- Carries 200 A from the cable lug to the upper contacts of an outdoor fuse. A steel arm, 50 mm wide, carries all the force.
- Datum: middle of the insulator face under the arm; x outward, z up.
- The arm's outer surface runs level at z 127.4, turns down at x −29.6 (outer radius 24), turns outward at z 38.1 to a 45° slope, and at x 37.2, z −28.8 to a 20° slope that ends at x 112.1. The last two bends are hollow, radius 9.
- M5 screws of the contact jaws: x −66.1, y ±7. M8 bolts of the spring contact: z 72.4 and 94.4.
- M8 bolts into the insulator: 34 mm either side of the datum along the slope. M8 lug bolts: 15 and 45 mm from the outer end.
- A guide plate is welded to the arm; its near face is at x −79.6.
- Salt air, no upkeep. 3,000 a year.

Steel conducts roughly a tenth as well as copper, so the current gets its own path on top of the arm. With no force to carry, the strap needs only section: 50 × 3 mm, of which 123 mm² is left beside an M8 hole. That is 1.6 A/mm² at 200 A. Over about 0.3 m the strap has some 36 µΩ and loses 1.4 W.

It is laser cut from ETP copper and bent to lie on the arm. The inner radius is 24 mm over the shelf's bend and 6 mm in the two hollow ones, where its outside then matches the arm's 9 mm. Tin protects the bolted joints from salt air.

Lug, spring contact and jaws all bear directly on the copper, and their bolts press it to the arm. It needs no fastenings of its own.

The level end stops at x −74.6, 5 mm short of the guide plate, which leaves room for the weld.

The model, in build123d:

```python
"""Latch strap."""

from math import cos, radians, sin, tan
from build123d import *

LEAN, CROSS_Z, SEAT = 45, 41, 68  # the insulators' axes cross at CROSS_Z; the seats lie SEAT along them
M5_HOLE = 5.5
M8_HOLE = 9
POST_L = 548
HEAD_PITCH = 68
BAR_W, ARM_T, STRAP_T, ARM_R, ARM_X = 50, 6, 3, 9, 400
ARM_SLOPE, PAD_L, PAD_DROOP, PAD_HOLES = 48, 81, 20, (15, 45)  # two M8 studs for a cable lug
HINGE_ARM_T = 8
HINGE_BAR_T = HINGE_ARM_T + STRAP_T
SHELF_Z = 598
SHELF_R = 18
STRAP_END = 361
HOOD_BOLT_Z = (549, 571)
TOP_X, TOP_Z = (SEAT + POST_L) * sin(radians(LEAN)), CROSS_Z + (SEAT + POST_L) * cos(radians(LEAN))
JAW_X = -369.5
JAW_SCREW_Y = 7
UP = (Align.CENTER, Align.CENTER, Align.MIN)


def polar(r, angle, about=(0, 0)):
    return about[0] + r * cos(radians(angle)), about[1] + r * sin(radians(angle))


def outline(*corners):
    """A face through corners (x, y) or (x, y, radius)."""
    with BuildSketch() as sketch:
        with BuildLine():
            FilletPolyline(*[c[:2] for c in corners], radius=[c[2] if c[2:] else 0 for c in corners], close=True)
        make_face()
    return sketch.sketch


def beside(line, distance):
    """The polyline that runs at this distance on the left of line."""
    left = [(Vector(b) - Vector(a)).normalized().rotate(Axis.Z, 90) for a, b in zip(line, line[1:])]
    return [tuple(Vector(p) + (a + b) * (distance / (1 + a.dot(b))))[:2] for p, a, b in zip(line, left[:1] + left, left + left[-1:])]


def strip(line, t, *radii):
    """Section of a bent strip that lies on the left of line, with the inner radius of each bend."""
    near, far = list(line), beside(line, t)
    for i, r in enumerate(radii, 1):
        left = (Vector(line[i]) - Vector(line[i - 1])).cross(Vector(line[i + 1]) - Vector(line[i])).Z > 0
        near[i], far[i] = (*near[i], r + t * left), (*far[i], r + t * (not left))
    return outline(*near, *far[::-1])


def facing(x, z, angle, y=0):
    """A place whose z axis points at this angle from +x toward +z."""
    return Pos(x, y, z) * Rot(0, 90 - angle, 0)


HEAD_HOLES = [Pos(s * HEAD_PITCH / 2, 0) for s in (-1, 1)]
UPRIGHT = ARM_X - TOP_X
ELBOW, WRIST = (UPRIGHT, -UPRIGHT * tan(radians(LEAN))), polar(ARM_SLOPE, -LEAN)
PAD_END = polar(PAD_L, -PAD_DROOP, WRIST)
FLANGE_BOLTS = [Rot(0, LEAN, 0) * hole for hole in HEAD_HOLES]
PAD_BOLTS = [facing(*PAD_END, 90 - PAD_DROOP) * Pos(-s, 0) for s in PAD_HOLES]
HOOD_BOLTS = [facing(UPRIGHT, z - TOP_Z, 0) for z in HOOD_BOLT_Z]
JAW_SCREWS = [Pos(-JAW_X - TOP_X, s * JAW_SCREW_Y, SHELF_Z - TOP_Z) for s in (-1, 1)]


def latch_line(end):
    return [(end - TOP_X, SHELF_Z - TOP_Z), (UPRIGHT, SHELF_Z - TOP_Z), ELBOW, WRIST, PAD_END]


section = strip(beside(latch_line(STRAP_END), ARM_T), STRAP_T, SHELF_R + ARM_T, *[ARM_R - STRAP_T] * 2)
bolts = HOOD_BOLTS
screws = JAW_SCREWS

with BuildPart() as part:
    with BuildSketch(Plane.XZ):
        add(section)
    extrude(amount=BAR_W / 2, both=True)
    fillet([e for e in part.edges().filter_by_position(Axis.X, PAD_END[0] - 1, POST_L) if e.length < HINGE_BAR_T], 6)
    for places, d in ((FLANGE_BOLTS + PAD_BOLTS + bolts, M8_HOLE), (screws, M5_HOLE)):
        for place in places:
            with Locations(place):
                Cylinder(d / 2, HINGE_BAR_T, align=UP, mode=Mode.SUBTRACT)

result = part.part
```
